- Job: it senses a notch in a robot joint's rim, so that a measuring probe can find the axis zero.
- Datum: the seat of the cartridge that guides it, with plus pointing toward the probe.
- Guide bore 4.1 mm from −14 to +4; above that, an 8 mm bore up to the cartridge's end at +22, where the probe pushes.
- The rim lies at −23. Its notch is a 120° V, 2 mm deep.
- A spring, 5 mm inside and 6 mm outside, stands on the step at +4 and is 14 mm long when fitted. It must lift the pin clear of the rim whenever no probe is fitted.
- The tip slides on steel during each measurement. The surroundings are damp.
- 2,000 a year.

The tip has to settle between the flanks of the V without wearing, so the pin is hardened 420 stainless, which also stands the damp. Ground 4 mm bar already fits the guide with 0.1 mm of play. Only the ends and two grooves are turned.

The point is a 90° cone, sharper than the 120° notch, with a 1 mm flat. The flat stops 0.3 mm above the notch's bottom, so the full stroke is 1.5 + 2 − 0.3 = 3.2 mm.

Two grooves, 3.2 mm at the floor, take snap-on clips. The clip at +18 is the spring's upper seat. The one just below −14 meets the cartridge's end and stops the lift, with the tip at −21.5, 1.5 mm clear of the rim. The other end lies flush with the cartridge at +22, where the probe meets it. Overall length is 43.5 mm.

CAD program (CadQuery, mm):

```python
"""Feeler pin."""

import cadquery as cq

GAUGE_OUT = 15
HOLDER_THICK = 16
FEELER = 4
FEELER_TIP = 1
FEELER_CLEAR = 1.5
CARTRIDGE_STUD = 14
CARTRIDGE_HIGH = 22
SPRING_FROM = 4
SPRING_LONG = 14
CLIP_GROOVE = 3.2
CLIP_THICK = 0.6


def groove(radius, floor, start, width):
    return [(radius, start), (floor / 2, start), (floor / 2, start + width), (radius, start + width)]


FEELER_END, CLIPS_AT = FEELER_CLEAR - GAUGE_OUT - HOLDER_THICK / 2, (-CARTRIDGE_STUD - CLIP_THICK, SPRING_FROM + SPRING_LONG)
FEELER_PROFILE = [(FEELER_TIP / 2, FEELER_END), (FEELER / 2, FEELER_END + (FEELER - FEELER_TIP) / 2), *[corner for z in CLIPS_AT for corner in groove(FEELER / 2, CLIP_GROOVE, z - 0.05, CLIP_THICK + 0.1)],
                  (FEELER / 2, CARTRIDGE_HIGH - 0.5), (FEELER / 2 - 0.5, CARTRIDGE_HIGH)]

pin = (
    cq.Workplane("XZ")
    .polyline([(0, FEELER_END), *FEELER_PROFILE, (0, CARTRIDGE_HIGH)])
    .close()
    .revolve(360, (0, 0, 0), (0, 1, 0))
)

result = pin
```
